An inner glass door is held shut by one hand-turned catch on its frame. Datum: the turning axis and the frame's front face.

- Glass: edge 8 mm from the axis. Its front face must be held 19 mm in front of the frame; before closing, a soft seal leaves it 1.3 mm further out. The catch has to draw it in.
- Pivot: shoulder screw, 5 mm shoulder, head 9 mm wide and 4 high, its underside 11.2 mm above the frame.
- Spring under that head: 8 mm outside, 8 mm long as fitted, 33 N. It presses the catch on the frame, so that it stays where it is left.
- Stop: a screw head 7 mm wide and 4 high on the frame, 11 mm from the axis, opposite the glass. It must limit the turn to 90°.
- Fingers push about 8 N, 22 mm out.
- The main door closes 38 mm in front of the frame.
- 3 to 70 °C, wiped with ethanol. 400 a year.

The catch rubs on steel and glass at every turn, so I choose acetal, which slides dry and stands ethanol and 70 °C. Hub, arm, stops and grip form in one moulding. All of them draw along the turning axis, so a simple two-part tool is enough.

The arm is 30 mm long, 12 wide and 3.5 thick, with its underside at 19 mm. It covers 22 mm of glass. Turned away, its 6 mm half width clears the glass edge by 2 mm. Its leading side and tip are ramped 2.4 mm high, enough to catch glass that stands 1.3 mm out.

The hub is 14 mm across, which leaves 1 mm to the glass edge, and hollow. Spring and screw head sit inside it, on a 3.2 mm floor with a 5.3 mm hole for the shoulder. Two fins on the hub meet the stop screw's head, one at each end of the quarter turn. They touch the head 10 mm from the axis, so the finger push loads them with 8 x 22 / 10 = 17.6 N. A 20 mm grip rises to 34.5 mm, 3.5 mm short of the closed door.

CAD program (build123d, mm):

```python
"""Catch."""

from math import asin, degrees
from build123d import *

SKIN = 0.8
REBATE = 10
GLASS_Y = -5
GLASS_T = 4
GLASS_FRONT = GLASS_Y - GLASS_T
POST_SCREWS = (-21, -32)
CATCH_H, SHOULDER, CATCH_TURN, STOP_R = REBATE - GLASS_FRONT + 3.5, 12, 90, POST_SCREWS[0] - POST_SCREWS[1]
SPRING_L = 8
SPRING_SEAT = SHOULDER - SKIN - SPRING_L
STANDING = (Align.CENTER, Align.CENTER, Align.MIN)


def push(face, axis, span, mode=Mode.ADD):
    """Extrudes a section along an axis."""
    plane = {"X": Plane.YZ.offset(span[0]), "Y": Plane.XZ.offset(-span[0]), "Z": Plane.XY.offset(span[0])}[axis]
    extrude(plane * face, span[1] - span[0], dir=getattr(Axis, axis).direction, mode=mode)


def slab(axis, span, size, places=((0, 0),), r=0, mode=Mode.ADD):
    """Rounds of one diameter, or rectangles of one size, at each place."""
    with BuildSketch(mode=Mode.PRIVATE) as section:
        with Locations(*places):
            if not isinstance(size, tuple):
                Circle(size / 2)
            elif r:
                RectangleRounded(*size, r)
            else:
                Rectangle(*size)
    push(section.sketch, axis, span, mode)


def cut(axis, span, size, places=((0, 0),), r=0):
    slab(axis, span, size, places, r, Mode.SUBTRACT)


under, hub, fin, head, arm, half, lead = REBATE - GLASS_FRONT, 7, 2.4, 7, 30, 6, 2.4
aside = degrees(asin((head + fin - 0.3) / 2 / STOP_R))
with BuildPart() as catch:
    with BuildSketch(Plane.XY.offset(CATCH_H)):
        RectangleRounded(arm, 2 * half, 3, align=(Align.MIN, Align.CENTER))
    extrude(amount=under - CATCH_H, taper=1)
    with BuildSketch(Plane.YZ):  # lead-ins at the side and the tip draw the glass onto its seal
        Polygon((-half, under), (1, under), (-half, under + lead), align=None)
    extrude(amount=arm, mode=Mode.SUBTRACT)
    with BuildSketch(Plane.XZ):
        Polygon((arm - half - 1, under), (arm, under), (arm, under + lead), align=None)
    extrude(amount=half, both=True, mode=Mode.SUBTRACT)
    with BuildSketch(Plane.XY.offset(CATCH_H)) as stem:  # two fins meet the stop screw's head
        Circle(hub)
        for a in (180 + aside, 180 - CATCH_TURN - aside):
            Rectangle(STOP_R + 1.5, fin, rotation=a, align=(Align.MIN, Align.CENTER))
        fillet(stem.vertices().sort_by_distance((0, 0))[:4], 1)
    extrude(amount=-CATCH_H, taper=0.6)
    with BuildSketch(Plane.XY.offset(CATCH_H)), Locations((17, 0)):  # finger grip
        SlotOverall(20, 2.6)
    extrude(amount=12, taper=1)
    fillet(catch.faces().filter_by(Plane.XY).sort_by(Axis.Z)[-2].inner_wires()[0].edges(), 1)
    cut("Z", (0, SPRING_SEAT), 5.3)
    with Locations((0, 0, SPRING_SEAT)):  # the spring and the screw's head lie in the hub
        Cone(4.6, 4.8, CATCH_H - SPRING_SEAT, align=STANDING, mode=Mode.SUBTRACT)

result = catch.part
```
